- Job: a 1:1 pair passes a gearmotor's torque to a wheel axle 99 mm away, in a greased case. The same gear is to serve on both shafts.
- Torque: 150 N m running, 260 N m peak, both directions.
- Shafts: 30 mm, two opposite 8 mm keys. On each, the gear is held over a length of 22 mm between a circlip and a shoulder or sprocket. Call the circlip's side 0.
- On the axle: the hull's wall lies at −8, and a chain's pins sweep past from 16.75 onward; the chain stays at least 32 mm from the axle's centre. The case leaves a radius of 56 mm.
- On the motor the gear sits the other way round. There the wall begins at 17 and has a 50 mm hole round the shaft.
- Need: 120 a year.

Between wall and chain there is room for the teeth or for a circlip beside them, but hardly for both. So the teeth overhang the circlip: they run from −4 to 13, and a 44 mm recess, 4 mm deep, takes the ring. This gives 17 mm of face and leaves 3.75 mm to the chain's pins. The 46 mm hub runs on to 22. On the motor, turned over, it passes into the wall's 50 mm hole, and both sets of teeth still line up.

Module 3 with 33 teeth gives the 99 mm centres and a 105 mm tip circle, which clears the case by 3.5 mm. At peak the tooth force is 260 / 0.0495 = 5.3 kN. Over 17 mm of face that bends the root with about 280 MPa, so I choose 42CrMo4, hobbed and then hardened. The bore is ground after hardening. Two broached keyways share the reversing torque.

The part in CadQuery (millimetres):

```python
"""Drive gear."""

import math
import cadquery as cq

KEY = {4: (4, 2.5, 1.8), 5: (5, 3, 2.3), 6: (6, 3.5, 2.8), 8: (7, 4, 3.3)}  # DIN 6885 by width: height, depth in shaft, depth in hub


def polar(radius, angle):
    return radius * math.cos(math.radians(angle)), radius * math.sin(math.radians(angle))


def pitch_radius(module, teeth):
    return module * teeth / 2


SPROCKET_LONG = 22
DRIVE_GEAR, DRIVE_GEAR_WIDE = (3, 33, 0.15), 17  # a pair from the motor to the front axle
GEAR_RECESS = (44, 4)  # takes the circlip: the teeth overhang it, and leave the front chain's pins 3.75 of room
AXLE_D = 30
SPROCKET_KEY = (8, 40)


def gear_outline(plane, module, teeth, backlash):
    """Involute teeth of 20 degrees, the first on +x."""
    r, m, pressure = pitch_radius(module, teeth), module, math.radians(20)
    base, root, tip = r * math.cos(pressure), r - 1.25 * m, r + m
    involute = lambda a: math.tan(a) - a
    half = lambda at: math.degrees(math.pi / 2 / teeth - backlash / 2 / r + involute(pressure) - involute(math.acos(min(base / at, 1))))
    start, step = max(base, root), 360 / teeth
    radii = [start + (tip - start) * (k / 4) ** 1.5 for k in range(5)]
    outline = plane.moveTo(*polar(root, -half(start)))
    for k in range(teeth):
        a = k * step
        rising = [polar(at, a - half(at)) for at in radii]
        falling = [polar(at, a + half(at)) for at in reversed(radii)]
        if start > root:
            outline = outline.lineTo(*rising[0])
        outline = (
            outline.spline(rising[1:], includeCurrent=True)
            .threePointArc(polar(tip, a), falling[0])
            .spline(falling[1:], includeCurrent=True)
        )
        if start > root:
            outline = outline.lineTo(*polar(root, a + half(start)))
        outline = outline.threePointArc(polar(root, a + step / 2), polar(root, a + step - half(start)))
    return outline.close()


def make_drive_gear():
    bottom = cq.Workplane("XY", origin=(0, 0, -GEAR_RECESS[1]))
    teeth = gear_outline(bottom, *DRIVE_GEAR).extrude(DRIVE_GEAR_WIDE)
    hub = cq.Workplane("XY").circle(46 / 2).extrude(SPROCKET_LONG).faces(">Z").edges().chamfer(1)
    recess = bottom.circle(GEAR_RECESS[0] / 2).extrude(GEAR_RECESS[1])
    keyways = cq.Workplane("XY").rect(AXLE_D + 2 * KEY[SPROCKET_KEY[0]][2], SPROCKET_KEY[0]).extrude(SPROCKET_LONG)
    return (
        teeth.union(hub)
        .cut(recess)
        .faces(">Z")
        .workplane(origin=(0, 0, SPROCKET_LONG))
        .hole(AXLE_D)
        .faces(">Z")
        .edges(cq.selectors.RadiusNthSelector(0))
        .chamfer(0.5)
        .cut(keyways)
    )


result = make_drive_gear()
```
